- Runner that a small multirotor stands and lands on; one lies at the front and one at the rear.
- Datum: floor and the runner's middle, x along it.
- Two legs, 1.6 mm plates, cross it at right angles at x = ±24. Each leg's fork comes down over it and rests at z = 19; the leg's lower edge is at z = 11.5.
- A hook on each leg, 1.6 mm wide, springs 0.8 mm into the runner's face between z = 6.5 and 10. It must be possible to push the hook out again from the other face.
- The forks' slots are 1.9 mm wide.
- Worst landing: 45 N upwards on one end.
- Used on grass; the craft should not tip easily.
- 6,000 a year, replaced by the owner after hard landings.

The forks accept a plate of 1.6 mm, and on edge that is also the stiff way up for a landing load. The runner is FR4, cut from the panel by a board shop's router, so a spare needs no mould.

It is about 124 mm long, well beyond the legs, for a steady stand. The cost is leverage: 45 N on one end acts some 36 mm outside the leg. The weakest section is just inside the leg, where the plate is 15.5 mm deep. It sees only about 20 MPa, but the load also tries to lift the other leg out of its joint.

At each leg the top rises to a crest at 23.5 mm. That gives a slot 4.5 mm deep, with a flared mouth, to hold the leg in line. Between the crests the plate drops to 15.5 mm.

A 2.8 x 3.8 mm window takes each hook and goes right through, so a key can push the hook out.

The model, in CadQuery:

```python
"""Skid. An upright runner, with a crest where each leg crosses it and a window for that leg's latch.

It is drawn lying flat: its y is the height above the floor, the brief's z, and its thickness runs from 0 to 1.6 along the program's z.
"""

import math

import cadquery as cq

PLATE = 1.6
PLAY = 0.15  # on each side of a plate on edge, which may be 10% over, in a slot that is routed 0.1 under
SLOT = PLATE + 2 * PLAY
CUTTER = 1.0  # smallest router bit, which relieves the corners of joints
LEAD_IN = 0.5
LEG_X = 24
BARB_Z = 10
BARB_WINDOW = (2.8, 3.8)  # in the skid; a key pushed through it frees the latch
SKID_TIP, SKID_NOSE, SKID_SHOULDER = (62.5, 0), (57.5, 10), (49, 17.5)
SKID_CREST, SKID_FLANK, SKID_SADDLE = (23, 23.5), (18, 21.3), (14.5, 15.5)
SKID_CORNER_R = 1.5
SKID_SLOT_FROM, SKID_SLOT_TO, SKID_SLOT_WIDTH = (36, 10.3), (50, 8.5), 2.2
HALVING_Z = 19  # where a leg rests in a skid


def halving_slot(depth):
    """A slot for a crossing plate: its relieved floor at the origin, its flared mouth at y = depth."""
    half = SLOT / 2
    flank = [(half, 0), (half, depth - LEAD_IN), (half + LEAD_IN, depth), (half + LEAD_IN, depth + PLATE)]
    relief = cq.Workplane("XY").center(0, CUTTER / 2).slot2D(SLOT + CUTTER, CUTTER).extrude(PLATE)
    return (
        cq.Workplane("XY")
        .polyline(flank + [(-x, y) for x, y in reversed(flank)])
        .close()
        .extrude(PLATE)
        .union(relief)
    )


slot = halving_slot(SKID_CREST[1] - HALVING_Z).translate((LEG_X, HALVING_Z, 0))

window = (
    cq.Workplane("XY")
    .center(LEG_X, BARB_Z + PLAY - BARB_WINDOW[1] / 2)
    .rect(*BARB_WINDOW)
    .extrude(PLATE)
    .edges("|Z")
    .fillet(CUTTER / 2)
)

(x0, y0), (x1, y1) = SKID_SLOT_FROM, SKID_SLOT_TO
nose_slot = (
    cq.Workplane("XY")
    .center((x0 + x1) / 2, (y0 + y1) / 2)
    .slot2D(
        math.hypot(x1 - x0, y1 - y0) + SKID_SLOT_WIDTH,
        SKID_SLOT_WIDTH,
        math.degrees(math.atan2(y1 - y0, x1 - x0)),
    )
    .extrude(PLATE)
)

# One half of the runner, rounded at its tip, shoulder and saddle, then mirrored
skid = (
    cq.Workplane("XY")
    .lineTo(*SKID_TIP)
    .threePointArc(SKID_NOSE, SKID_SHOULDER)
    .lineTo(*SKID_CREST)
    .threePointArc(SKID_FLANK, SKID_SADDLE)
    .lineTo(0, SKID_SADDLE[1])
    .close()
    .extrude(PLATE)
    .edges("|Z and (not (>Y or <X))")
    .fillet(SKID_CORNER_R)
    .cut(nose_slot)
    .cut(slot)
    .cut(window)
    .mirror("YZ", union=True)
)

result = skid
```
